- Wipes the floor dry behind a scrubber and seals the suction space.
- Datum: the blade's lower edge, which just touches the floor unloaded, and the bar's middle.
- It lies against the rear face of a bar, on an 820 mm radius. The bar begins 22 mm above the floor.
- At both ends the bar has a roof at 48 mm, which the blade's top must meet.
- Fixings at 36 mm: 6 mm pins at ±8.5, 18 and 26.5°, and M6 screws at ±31.5°. A steel band 24 mm high presses the blade on.
- At work the bar sinks 5 mm, and the blade must lie over without buckling.
- Rollers at the ends span 982 mm. The blade must wipe beyond them.
- Grit, detergent, 5 to 40 °C. A wear part: 600 a year for new machines, plus spares.

A blade that must follow a curve and a floor has to be soft, so I use natural rubber of 40 Shore A. It is cut flat on a steel-rule die, and the bar gives it its curve.

The height is 48 mm, from the floor to the roof at the ends. Of this, 22 mm hangs free under the bar. When the bar sinks by 5 mm, that length stands only 17 mm high, so the blade lies over by about arccos(17/22) = 39° and wipes with its edge. It is 4 mm thick.

It runs to ±37°, about 1,060 mm along the curve. That makes it 992 mm wide, 5 mm past the rollers on each side.

Eight 6.6 mm holes slip over pins and screws. Their pattern is the same left and right, so a worn blade can be turned end for end and wipe with its second edge.

CAD program (CadQuery, mm):

```python
"""Rear blade, drawn bent as it lies on the bar.

The origin is the centre of its arc, 820 in front of the bar's rear face, at the height of the blade's lower edge; +y points rearward.
"""

import math
import cadquery as cq

SIDES = (-1, 1)


def sin(a):
    return math.sin(math.radians(a))


def cos(a):
    return math.cos(math.radians(a))


CLEAR = {3: 3.2, 5: 5.5, 6: 6.6, 8: 9, 10: 11}  # holes for screws
ARC_R = 800
BAR_W = 40
BAR_Z = (22, 48)
BLADE_ARC = 37
BLADE_T = (3, 4)
BAND_Z = 36
PIN_ARCS = (8.5, 18, 26.5)
END_ARC = 31.5

BAR_R = (ARC_R - BAR_W / 2, ARC_R + BAR_W / 2)  # in the middle


def polar(r, a):
    """A point at radius r, a degrees from the middle."""
    return (r * sin(a), r * cos(a))


def on_arc(r, a):
    """A plane at the bands' height, a degrees from the middle; it faces rearward."""
    return cq.Plane(
        origin=(*polar(r, a), BAND_Z),
        xDir=(-cos(a), sin(a), 0),
        normal=(sin(a), cos(a), 0),
    )


r0, r1 = BAR_R[1], BAR_R[1] + BLADE_T[1]
blade = (
    cq.Workplane("XY")
    .moveTo(*polar(r0, -BLADE_ARC))
    .threePointArc(polar(r0, 0), polar(r0, BLADE_ARC))
    .lineTo(*polar(r1, BLADE_ARC))
    .threePointArc(polar(r1, 0), polar(r1, -BLADE_ARC))
    .close()
    .extrude(BAR_Z[1])
)

for s in SIDES:
    for a in (*PIN_ARCS, END_ARC):
        blade = blade.cut(
            cq.Workplane(on_arc(BAR_R[1] + 10, s * a)).circle(CLEAR[6] / 2).extrude(-20)
        )

result = blade
```
